- Covers and protects the corner where a guitar's back meets its sides. 20,000 a year.
- It lies in a rebate that is routed into the closed body to suit it.
- Measured from the back's outer face: the back is 2.5 mm thick, and the sides below it are 2.5 mm thick. Slots for brace ends cut through the sides down to 4.9 mm and must not show.
- It follows the whole outline, about 1,510 mm, with a tightest radius of 54 mm and one hollow curve at each side of the waist.
- The back curves lengthwise to a 6 m radius.
- The neck's heel covers the middle of the neck end, 34 mm wide, to within 1 mm of the back.
- Knocks, sweat, and the player's forearm and ribs.

The deepest thing to hide is 4.9 mm down, so the strip is 5.5 mm high. It is 1.5 mm thick: with its glue it takes 1.55 mm of the side and leaves 0.95 mm standing behind it.

I choose black ABS. It takes knocks better than a bare plywood edge and does not show end grain. Cut from sheet and bent warm, it follows the 54 mm corner with only 0.75 / 54 = 1.4% of stretch on its outer face.

One strip goes all the way round. It is cut to length as it is glued in, and its ends meet with a 0.2 mm gap at the neck, where the heel hides all but the last millimetre. It goes in slightly proud and is cut flush with the back's curve. The outer corner is then rounded to 1 mm, for the player's comfort.

The part in FreeCAD (millimetres):

```python
"""Back binding, as it lies in the guitar: Z = 0 is the outer face of the guitar's top at its middle line.
The back's outer face lies below that, by 108 mm at the tail (Y = 0) and 86 mm at the neck end (Y = 480)."""

from math import sin, sqrt, tan

import FreeCAD as App
import Part
from FreeCAD import Vector

GLUE = 0.05
FIT = 0.2
BODY_L, DEPTH_TAIL, DEPTH_NECK = 480, 108, 86
RIM = [(0, 0), (75, 0), (175, 21), (211, 146), (132, 283), (148, 392), (137, 467), (70, BODY_L), (0, BODY_L)]  # corners of the half outline
RIM_R = [350, 90, 165, 130, 220, 54, 250]  # radius at each corner, from the tail
BACK_R = 6000
BINDING_T, BINDING_H, BINDING_ROUND = 1.5, 5.5, 1  # it lies in a rebate that is routed in the closed body
CHORD = Vector(0, BODY_L, DEPTH_TAIL - DEPTH_NECK)
BACK_AXIS = (
    Vector(0, 0, -DEPTH_TAIL)
    + CHORD * 0.5
    + Vector(0, -CHORD.z, CHORD.y).normalize() * sqrt(BACK_R**2 - CHORD.Length**2 / 4)
)


def back_z(y, up=0):
    """Height at y of the arch that lies so far up from the back's outer face."""
    return BACK_AXIS.z - sqrt((BACK_R - up) ** 2 - (y - BACK_AXIS.y) ** 2)


def outline():
    corners = [Vector(x, y, 0) for x, y in RIM[1:-1]]
    corners += [Vector(-p.x, p.y, 0) for p in reversed(corners)]
    arcs = []
    for i, (corner, radius) in enumerate(zip(corners, RIM_R + RIM_R[::-1])):
        before = (corners[i - 1] - corner).normalize()
        after = (corners[(i + 1) % len(corners)] - corner).normalize()
        half = before.getAngle(after) / 2
        reach = radius / tan(half)
        middle = corner + (before + after).normalize() * (radius / sin(half) - radius)
        arcs.append((corner + before * reach, middle, corner + after * reach))

    edges = []
    for i, (start, middle, end) in enumerate(arcs):
        edges.append(Part.LineSegment(arcs[i - 1][2], start).toShape())
        edges.append(Part.Arc(start, middle, end).toShape())
    return Part.Face(Part.Wire(edges))


gap = FIT

# the layer between the back's outer face and the top of the binding
low, high = [
    [Vector(-BODY_L / 2, y, back_z(y, up)) for y in (-10, BODY_L / 2, BODY_L + 10)] for up in (0, BINDING_H)
]
room = Part.Face(
    Part.Wire(
        [
            Part.Arc(low[0], low[1], low[2]).toShape(),
            Part.LineSegment(low[2], high[2]).toShape(),
            Part.Arc(high[2], high[1], high[0]).toShape(),
            Part.LineSegment(high[0], low[0]).toShape(),
        ]
    )
).extrude(Vector(BODY_L, 0, 0))

depth = DEPTH_TAIL + BINDING_H


def flush(edge):
    point = edge.valueAt((edge.FirstParameter + edge.LastParameter) / 2)
    return abs(point.z - back_z(point.y)) < GLUE


down = Vector(0, 0, -depth)
binding = outline().extrude(down).common(room).Solids[0]
binding = binding.makeFillet(BINDING_ROUND, [edge for edge in binding.Edges if flush(edge)])
binding = binding.cut(outline().makeOffset2D(-BINDING_T).extrude(down))
result = binding.cut(Part.makeBox(gap, BODY_L, BODY_L, Vector(-gap / 2, BODY_L / 2, -BODY_L / 2)))
Part.show(result)
```
